Screens in a moving simulator hang on their rear mounts, and small clips keep their upper and lower edges from swinging; twelve per machine, 480 a year. A clip lies on the flat rim of the surrounding shroud, held by two M5 screws 22 mm apart in a line parallel to the screen. The screen's back is 34 mm inward from that line, and screens are 30 to 80 mm thick. Their edges lie up to 10 mm in from the rim's outer face. One clip may have to hold 40 N, an 8 kg screen at 5 m/s².

Screens differ in thickness, so the clip's reach has to be adjustable. For the sizes given, its hook must stand 64 to 114 mm from the screws. Slots 96 mm long between centres allow 24 to 120 mm.

The clip is a strip of 3 mm 5052-H32, 44 mm wide and 133 mm long, laser cut, bent once and powder coated. Two slots, 22 mm apart, take the screws, so it can't turn; a third runs between them.

The bent end goes down 18 mm and covers at least 8 mm of the screen's front edge. At the bend, 40 N × 18 mm / 66 mm³ gives 11 MPa, so the thickness is ample. Its corners have a 3 mm radius, those at the strip's other end 4 mm.

The model, in build123d:

```python
"""Screen clip. Holds the edge of a screen.

The origin lies halfway up the shroud's outer face; x points outward, away from the screen, and z up.
The clip is drawn on the upper rim, whose outer face is at z = 199, with its screws at x = -53.
"""

import math
from build123d import *

CLEARANCE = {3: 3.4, 4: 4.5, 5: 5.5, 6: 6.6, 8: 9, 10: 11, 12: 13.5}
BEND_RADIUS = {2: 2, 3: 4, 4: 4, 6: 8}  # inside, by thickness
SHEET = 3
X, Y, Z = Vector(1, 0, 0), Vector(0, 1, 0), Vector(0, 0, 1)


def sin(a):
    return math.sin(math.radians(a))


def cos(a):
    return math.cos(math.radians(a))


def tan(a):
    return math.tan(math.radians(a))


def facing(origin, normal, along=None):
    """The plane through origin with that normal; its x axis lies as near to along as it can."""
    normal = Vector(normal).normalized()
    along = Vector(along) if along is not None else (X if abs(normal.X) < 0.9 else Y)
    return Plane(origin, x_dir=along - normal * along.dot(normal), z_dir=normal)


def level(z, up=1):
    return facing((0, 0, z), Z * up)


def outline(points, r=0):
    """A polygon with corners of radius r; a third number is that corner's own radius."""
    with BuildSketch() as sketch:
        Polygon(*[p[:2] for p in points], align=None)
        for x, y, *own in points:
            if radius := (own or [r])[0]:
                fillet(sketch.vertices().sort_by_distance((x, y, 0))[0], radius)
    return sketch.sketch


def oblong(x0, y0, x1, y1, r=0):
    return outline([(x0, y0), (x1, y0), (x1, y1), (x0, y1)], r)


def slot(a, b, width):
    with BuildSketch() as sketch:
        SlotCenterPoint(((a[0] + b[0]) / 2, (a[1] + b[1]) / 2), b, width)
    return sketch.sketch


def wall(plane, t, sketch):
    """Sheet or plate on the plane, t thick along its normal."""
    extrude((plane * sketch).faces(), t, dir=plane.z_dir)


def pocket(plane, depth, *sketches):
    extrude([f for s in sketches for f in (plane * s).faces()], depth, dir=plane.z_dir, mode=Mode.SUBTRACT)


def pierce(plane, t, *sketches):
    pocket(plane.offset(-0.2), t + 0.4, *sketches)


def folded(plane, a, b, angle):
    """The plane of a flange on the edge a to b, which has the sheet on its left: origin at b, x toward a, y along the flange."""
    start, end = plane.from_local_coords(b), plane.from_local_coords(a)
    along = (end - start).normalized()
    return Plane(start, x_dir=along, z_dir=plane.z_dir.rotate(Axis((0, 0, 0), along), angle))


def flange(plane, t, a, b, angle, leg, r=None, ends=(60, 60)):
    """Bends a flange on to the edge a to b. leg is its depth from the sharp corner, or its sketch; ends is how far the edge is cut back beside it."""
    r, length = r or BEND_RADIUS[t], math.dist(a, b)
    unbent, bent = folded(plane, a, b, 0), folded(plane, a, b, angle)
    back = (r + t * (angle > 0)) * tan(abs(angle) / 2)
    if isinstance(leg, (int, float)):
        leg = outline([(0, 0), (length, 0), (length, leg, t), (0, leg, t)])
    pierce(unbent, t, oblong(-ends[0], -back, length + ends[1], 1))
    section = Plane(unbent.from_local_coords((0, -back, t)), x_dir=unbent.x_dir, z_dir=unbent.y_dir) * oblong(0, 0, length, t)
    axis = Axis(unbent.from_local_coords((0, -back, t + r if angle > 0 else -r)), unbent.x_dir * math.copysign(1, angle))
    revolve(section.faces(), axis, abs(angle))
    wall(bent, t, leg - oblong(-3000, -3000, 3000, back))
    return bent


FACE_HIGH = 101
SLOPE_LONG = 103
SLOPE_LEAN = 18
SHROUD_TOP = FACE_HIGH + SLOPE_LONG * cos(SLOPE_LEAN)
BRIM_X = -SLOPE_LONG * sin(SLOPE_LEAN)

top, hook = level(SHROUD_TOP), BRIM_X - 100
with BuildPart() as clip:
    wall(top, SHEET, outline([(hook, -22), (BRIM_X + 30, -22, 4), (BRIM_X + 30, 22, 4), (hook, 22)]))
    flange(top, SHEET, (hook, 22), (hook, -22), -90, 18)
    pierce(top, SHEET, *[slot((hook + 24, y), (BRIM_X + 20, y), CLEARANCE[5]) for y in (-11, 0, 11)])

result = clip.part
```
